- Holds the right side of a drone pilot's camera and shields it from vibration.
- Datum: axis of a 5 mm round post, at the top of a hard plastic ring, 8.5 mm across, that surrounds it. The ring's side toward the camera is cut back 0.4 mm, so that the camera can't touch it.
- The top plate lies 17.6 mm above. The part must fill that height at the post and press the ring down with at least 40 N once the plate is screwed on.
- The camera's flat side stands 4.25 mm inboard of the axis. Its M2 screw goes in from outside, 7.2 mm forward and 4.6 mm up, and is its tilt axis; the pilot sets the tilt by hand.
- Goes on and off the post without tools, yet mustn't turn freely.
- 0 to 35 °C, dry. We need 300 a year.

One rubbery piece can do both jobs, so it is printed solid in TPU, standing on its foot: a sleeve on the post with a blade beside the camera.

The sleeve is 18.2 mm long for a 17.6 mm space. Squeezed by 0.6 mm it carries, on average along its length, about 40 MPa × 35.5 mm² × 0.6/18.2 = 47 N; the modulus is an estimate, so this is to be tested. In the top 4 mm its 4.8 mm bore stretches over the 5 mm post and grips; below, the bore is 5.2 mm and clears the post, and a 0.4 mm countersink at the foot helps it on. At 8.5 mm outside it matches the ring below.

With a 4.8 mm bore all the way down, the sleeve would miss the 40 N at the ring, because it would grip the post along its whole length. With about 0.7 MPa on 276 mm² and a friction coefficient of 0.4 the post would take 77 N between top and foot, which would leave the ring about 40 MPa × 37 mm² × 0.6/18.2 − 77/2 = 10 N. The short grip takes only 18 N, and the ring gets about 47 − 18/2 × 4/18.2 = 45 N. Against turning, the grip still holds with about 18 N × 2.5 mm = 45 N·mm.

The blade is 3.4 mm thick, and its face lies 4.25 mm inboard, flush with the sleeve, so the camera rests on rubber. It ends at 17 mm, clear of the plate, so only the sleeve is squeezed. A single 2.2 mm hole lets the camera tilt about its screw.

The part in FreeCAD (millimetres):

```python
"""Right cheek. The origin lies on the standoff's axis, at the cheek's foot."""

import FreeCAD as App
import Part
from FreeCAD import Vector

POST_PITCH_Y = 28.5
POST_Y = POST_PITCH_Y / 2
BAY_H = 28
M2_CLEAR = 2.2
LEAD_IN = 0.4  # of the bore
BOSS_D, BOSS_H = 8.5, 10.4  # the boss round the standoff, held down by this part's sleeve
SLEEVE_SQUEEZE = 0.6  # of the free length
SLEEVE_D, SLEEVE_H = BOSS_D, BAY_H - BOSS_H + SLEEVE_SQUEEZE
MOUNT_H = 17  # the blade stays clear of the top plate
SLEEVE_BORE = 4.8  # stretches 0.2 over the standoff
GRIP_H = 4  # only the sleeve's top grips, or friction would keep the squeeze from the boss
FREE_BORE = 5.2  # below the grip, clears the standoff
CAMERA_GAP = POST_PITCH_Y - SLEEVE_D  # for a 20 mm micro FPV camera, one M2 screw a side
CHEEK_T, CHEEK_L, CHEEK_CHAMFER = 3.4, 11, 0.8
CAMERA_SCREW_X, CAMERA_SCREW_Z = 7.2, 4.6  # ahead of the standoff, above the cheek's foot

inner_y = CAMERA_GAP / 2 - POST_Y
outline = Part.makePolygon([
    Vector(0, inner_y, 0),
    Vector(0, inner_y, MOUNT_H),
    Vector(-CHEEK_L + CHEEK_CHAMFER, inner_y, MOUNT_H),
    Vector(-CHEEK_L, inner_y, MOUNT_H - CHEEK_CHAMFER),
    Vector(-CHEEK_L, inner_y, CHEEK_CHAMFER),
    Vector(-CHEEK_L + CHEEK_CHAMFER, inner_y, 0),
    Vector(0, inner_y, 0),
])
blade = Part.Face(outline).extrude(Vector(0, CHEEK_T, 0))
blade = blade.cut(Part.makeCylinder(
    M2_CLEAR / 2, CHEEK_T, Vector(-CAMERA_SCREW_X, inner_y, CAMERA_SCREW_Z), Vector(0, 1, 0)))

sleeve = Part.makeCylinder(SLEEVE_D / 2, SLEEVE_H)
cheek = blade.fuse(sleeve).removeSplitter()
cheek = cheek.cut(Part.makeCylinder(FREE_BORE / 2, SLEEVE_H - GRIP_H))
cheek = cheek.cut(Part.makeCone(FREE_BORE / 2 + LEAD_IN, FREE_BORE / 2, LEAD_IN))
cheek = cheek.cut(Part.makeCylinder(SLEEVE_BORE / 2, SLEEVE_H))

result = cheek.removeSplitter()
Part.show(result)
```
